This is half of a fork that holds a folding drone arm; its mirror image meets it at z 0. 4,000 a year, outdoors in spray.

Origin on the fold axis, z along it, x outward.
- Beam: 40 (y) x 70 (z), ending at x −30. M6 bolts at (−42, −10) and (−86, −10), in 9 mm sleeves standing 2.5 proud of it.
- M6 bolts at (−42, −60) and (−86, −60), in 8 x 12 hollow dowels across the joint. Bolt heads seat at z 40, or a leg's foot lies on z 45.
- Pivot: bush 14 x 6 with its flange on z 35; a 25 mm disc spring seats at z 41.5.
- Arm root: up to z 33.85, 1.5° draft, flanks 51 and −8.5 from the axis at z 0, 18 to 42 along the arm. Stop the first at 118° from y toward x, the second at −1°.
- Latch lever: pivot (3.4, −95.8), flank at z 18.2, 6 x 10 shoulder screw; it stops on a 6 mm peg at (19.1, −80.4).

Loads: 3.1 kN sideways at the bush, 500 N at the lever.

One piece has to locate the beam, bush, both stops and latch to each other, so I cast them together. A380 die casting suits 4,000 a year, and only the holes and seats are cut afterwards.

The body is a plate from z 35 to 45, pocketed from outside to a 3.5 mm floor. The ribs left between the pockets run along the beam and along the open arm, where the 3.1 kN goes, and most walls stay thin, which limits porosity.

The open stop is a wall reaching down to z 0. It has the same 1.5° draft as the arm's flank, so the two meet over their whole height. A short post stops the folded arm.

The latch's ear lies between z 19 and 27.5. That leaves 0.8 mm to the lever and 0.7 under the screw's head for a wave washer.

The sleeve seats and spring seat are milled, and the bush and dowel holes reamed, because cast draft would let the joint rock. The bush goes in from z 35. A sharp edge there would meet the radius under the flange and hold it off its face, so the hole has a 1 mm x 45° chamfer at z 35.

CAD program (build123d, mm):

```python
"""Hinge cheek A."""

import functools
import math
from collections import namedtuple
from build123d import *

DRAFT = 1.5
SHUT_OFF = 4
PITCH = {3: 0.5, 4: 0.7, 5: 0.8, 6: 1, 10: 1.5}
CLEAR = {3: 3.4, 4: 4.5, 5: 5.5, 6: 6.6}
SINK = 1
LEAD_IN = 0.4
BEAM_W = 40
BEAM_H = 70
OPEN_YAW, STOP_YAW = 118, -1  # the arm, measured from y toward x
CHEEK_IN, CHEEK_FLOOR, CHEEK_TOP = BEAM_H / 2, 38.5, 45
HINGE_BOLTS = [(x, y) for x in (-42, -86) for y in (-10, -60)]
HINGE_DOWELS, DOWEL_D, DOWEL_LONG = HINGE_BOLTS[1::2], 8, 12  # hollow, round the two bolts beside the beam
BEAM_BOLTS, HINGE_SLEEVE_D, HINGE_SLEEVE_IN = HINGE_BOLTS[::2], 9, 2.5  # sleeves through the beam seat in both cheeks: they take the shear and the bolts' squeeze
BOLT_SEAT, PIVOT_SEAT, EAR_IN, EAR_OUT = 40, 41.5, 19, 27.5
BUSH_OD = 14
BUSH_SINK = 1  # the chamfer at z 35 that clears the radius under the bush's flange
SPRING_SEAT_D = 26
ROOT_IN = -8.5
ROOT_OUT = 51
BAR_AT = (76, 70)
LEVER_AT = (83, 48)
LEVER_IN = 12
PEG_D, PEG_R, PEG_ANGLE = 6, 22, 55  # stops the lever both ways
DOWN, UP = (0, 0, -1), (0, 0, 1)
Bore = namedtuple("Bore", "at along d depth kind", defaults=["plain"])  # kind: plain, ream, tap, blind tap, sunk, flat


def sin(degrees):
    return math.sin(math.radians(degrees))


def cos(degrees):
    return math.cos(math.radians(degrees))


def tan(degrees):
    return math.tan(math.radians(degrees))


def polar(r, angle):
    return r * cos(angle), r * sin(angle)


def spot(frame, x=0, y=0, z=0):
    return (frame * Pos(x, y, z)).position


def rect(x0, x1, y0, y1):
    return [(x0, y0), (x1, y0), (x1, y1), (x0, y1)]


def outline(points, r=0, inset=0):
    """A closed wire through corners (x, y) or (x, y, radius), moved inward by inset."""
    corners = [Vector(p[0], p[1]) for p in points]
    sense = math.copysign(1, sum(a.cross(b).Z for a, b in zip(corners, corners[1:] + corners[:1])))
    runs = []
    for k, p in enumerate(corners):
        come, go = (p - corners[k - 1]).normalized(), (corners[(k + 1) % len(corners)] - p).normalized()
        turn = math.atan2(come.cross(go).Z, come.dot(go))
        left = Vector(0, 0, 1).cross(come + go).normalized()
        p = p + left * (sense * inset / math.cos(turn / 2))
        radius = points[k][2] if len(points[k]) > 2 else r
        radius = radius and max(radius - inset * math.copysign(1, turn * sense), 0.3)
        reach, sag = radius * abs(math.tan(turn / 2)), radius * (1 / math.cos(turn / 2) - 1)
        runs.append((p - come * reach, p + left * math.copysign(sag, turn), p + go * reach))
    edges = []
    for k, (start, middle, end) in enumerate(runs):
        edges.append(Edge.make_line(runs[k - 1][2], start))
        if (end - start).length > 1e-6:
            edges.append(Edge.make_three_point_arc(start, middle, end))
    return Wire(edges)


def drafted(points, z0, z1, r=2, angle=DRAFT):
    """A prism that is widest at z0 and narrows toward z1."""
    return Solid.make_loft([Pos(0, 0, z0) * outline(points, r), Pos(0, 0, z1) * outline(points, r, abs(z1 - z0) * tan(angle))], ruled=True)


def peg(x, y, d, z0, z1, angle=DRAFT):
    """A round boss or core pin, d across at z0, narrower at z1."""
    return Solid.make_cone(d / 2, d / 2 - abs(z1 - z0) * tan(angle), abs(z1 - z0), Plane((x, y, z0), z_dir=(0, 0, z1 - z0)))


def rod(start, along, d, length):
    return Solid.make_cylinder(d / 2, length, Plane(Vector(start), z_dir=Vector(along)))


def lathed(profile):
    """A body of revolution about z from corners (r, z)."""
    return Solid.revolve(Plane.XZ * Face(outline(profile)), 360, Axis.Z)


def bores(holes):
    """What the drills, reamers and taps take away; threads stand at their major diameter."""
    cuts = []
    for hole in holes:
        r, profile = hole.d / 2, [(0, -0.5), (hole.d / 2, -0.5), (hole.d / 2, hole.depth)]
        if sink := {"sunk": SINK, "ream": LEAD_IN, "flat": LEAD_IN}.get(hole.kind):
            profile[1:2] = [(r + sink, -0.5), (r + sink, 0), (r, sink)]
        if hole.kind == "blind tap":
            r, deep = (hole.d - PITCH[hole.d]) / 2, hole.depth + 3 * PITCH[hole.d]
            profile += [(r, hole.depth), (r, deep), (0, deep + 0.6 * r)]
        else:
            profile += [(0, hole.depth + 0.6 * r * (hole.kind != "flat"))]
        cuts.append(Plane(Vector(hole.at), z_dir=Vector(hole.along)) * lathed(profile))
    return cuts


OPEN = Rot(0, 0, -OPEN_YAW)  # the open arm, in this part's axes
LATCH = Pos(*LEVER_AT) * Rot(0, 0, math.degrees(math.atan2(BAR_AT[1] - LEVER_AT[1], BAR_AT[0] - LEVER_AT[0])))  # the shut lever, in the arm's axes: y along the arm
SHUT = OPEN * LATCH
PEG_AT = spot(SHUT, *polar(PEG_R, PEG_ANGLE))


def opened(points):
    return [(*tuple(spot(OPEN, p[0], p[1]))[:2], *p[2:]) for p in points]


CHEEK_OUTLINE = [(-95, 19.5, 4), (-30, 19.5, 3), *opened([(-25, -42, 3), (-25, 67, 6), (-2, 73, 30), (24, 69, 30), (45, 56, 20), (56, 44, 4), (56, 17, 2)]), (-15, -69, 4), (-95, -69, 8)]
CHEEK_POCKETS = [
    *(opened(p) for p in ([(-21.5, 15), (-5, 15), (-5, 68), (-21.5, 63.5)], [(-2, 16), (17, 12), (17, 66), (-2, 69)], [(20, 10.5), (35, 7), (35, 58), (20, 65.5)], [(38, 6), (52.5, 3), (52.5, 42), (38, 56)], [(-21.5, -12), (-15.3, -12), (-15.3, 12), (-21.5, 12)], [(16, -12), (50, -14), (51, -1), (16, 7.5)])),
    rect(-91.5, -66, -1, 16), rect(-63, -31, -1, 16), rect(-77, -51, -33, -4), rect(-77, -51, -50, -36), rect(-77, -51, -65.5, -53), rect(-91.5, -80, -51, -19), rect(-48, -37, -51, -19), [(-34, -65.5), (-18, -65.5), (-16, -56), (-24, -48.5), (-34, -42)],
    [(-34, -29), (-19, -4), (-34, -4)], [(-28, -1), (-15.5, -1), (-14, 9), (-28, 16)], [(-23, 36.5), (-26.5, 18.5), (-10.5, 11.5), (-3, 26)],
]
LATCH_EAR = opened([(53, 21, 1.5), (60, 21, 3), (90.5, 43, 6.5), (90.5, 56, 6.5), (62, 58.5, 4), (57.2, 38.3, 0), (53, 38.3, 1.5)])
EAR_STEP = drafted(opened(rect(56, 130, 19.5, 75)), CHEEK_IN, EAR_IN, 0, SHUT_OFF)  # the parting steps down round the ear, along the face of its web
CHEEK_PINS = [peg(0, 0, BUSH_OD - 0.6, CHEEK_TOP, CHEEK_IN - 1, 2), *(peg(x, y, 6.2, CHEEK_TOP, 22, 2) for x, y in HINGE_BOLTS)]
CHEEK_HOLES = [
    Bore((0, 0, PIVOT_SEAT), DOWN, BUSH_OD, PIVOT_SEAT - CHEEK_IN + 1, "ream"),
    Bore(spot(SHUT, 0, 0, EAR_OUT), DOWN, 6.05, EAR_OUT - EAR_IN + 1, "ream"),
    *(Bore((x, y, BOLT_SEAT), DOWN, CLEAR[6], BOLT_SEAT + 1 if y < -BEAM_W else 6) for x, y in HINGE_BOLTS),
    *(Bore((x, y, 0), UP, DOWEL_D + 0.02, DOWEL_LONG / 2 + 0.3, "ream") for x, y in HINGE_DOWELS),
]
SLEEVE_SEATS = [Bore((x, y, CHEEK_IN), UP, HINGE_SLEEVE_D + 0.05, HINGE_SLEEVE_IN, "flat") for x, y in BEAM_BOLTS]


@functools.cache
def cheek_casting():
    """Half of the fork: a ribbed plate, the wall that stops the open arm, the folded stop and the latch's ear."""
    flank = ROOT_OUT + CHEEK_IN * -tan(DRAFT)
    with BuildPart() as cheek:
        add(drafted(CHEEK_OUTLINE, CHEEK_IN, CHEEK_TOP))
        add(drafted(opened(rect(flank, 56, -6, 41)), CHEEK_IN, 0, 2))
        add(drafted([(-88, -65.5), (-41, -65.5), (-27.5, -45), (-31.5, -42.5), (-43.5, -61), (-88, -61)], CHEEK_IN, 0, 1.5))
        add([peg(x, y, 13.6, CHEEK_IN, 0) for x, y in HINGE_DOWELS])
        inner = ROOT_IN + CHEEK_IN * tan(DRAFT)
        add(Rot(0, 0, -STOP_YAW) * drafted(rect(inner - 16, inner, 24.5, 31), CHEEK_IN, 22, 1.5))
        add(drafted(LATCH_EAR, EAR_IN, EAR_OUT))
        add(drafted(opened(rect(52, 60, 20.5, 38.8)), CHEEK_IN, EAR_IN, 0) - EAR_STEP)
        add(peg(PEG_AT.X, PEG_AT.Y, PEG_D + 0.2, EAR_IN, LEVER_IN + 0.5))
        add([drafted(p, CHEEK_TOP, CHEEK_FLOOR, 2, 4) for p in CHEEK_POCKETS], mode=Mode.SUBTRACT)
        add(drafted(opened([(61, 26), (76, 37.5), (74, 52), (61, 48)]), EAR_OUT, EAR_IN + 4, 2, 4), mode=Mode.SUBTRACT)
        add([peg(0, 0, SPRING_SEAT_D - 0.6, CHEEK_TOP, PIVOT_SEAT + 0.4, 5), *(peg(x, y, 12, CHEEK_TOP, BOLT_SEAT, 5) for x, y in HINGE_BOLTS)], mode=Mode.SUBTRACT)
        add([*CHEEK_PINS, *(peg(x, y, 6.2, 0, 21, 2) for x, y in HINGE_DOWELS)], mode=Mode.SUBTRACT)
    return cheek.part


machined = True

with BuildPart() as cheek:
    add(cheek_casting())
    if machined:
        add(rod((0, 0, PIVOT_SEAT), UP, SPRING_SEAT_D, CHEEK_TOP), mode=Mode.SUBTRACT)
        add(peg(0, 0, BUSH_OD + 2 * BUSH_SINK, CHEEK_IN, CHEEK_IN + 2 * BUSH_SINK, 45), mode=Mode.SUBTRACT)
        add(bores([*SLEEVE_SEATS, *CHEEK_HOLES]), mode=Mode.SUBTRACT)

result = cheek.part
```
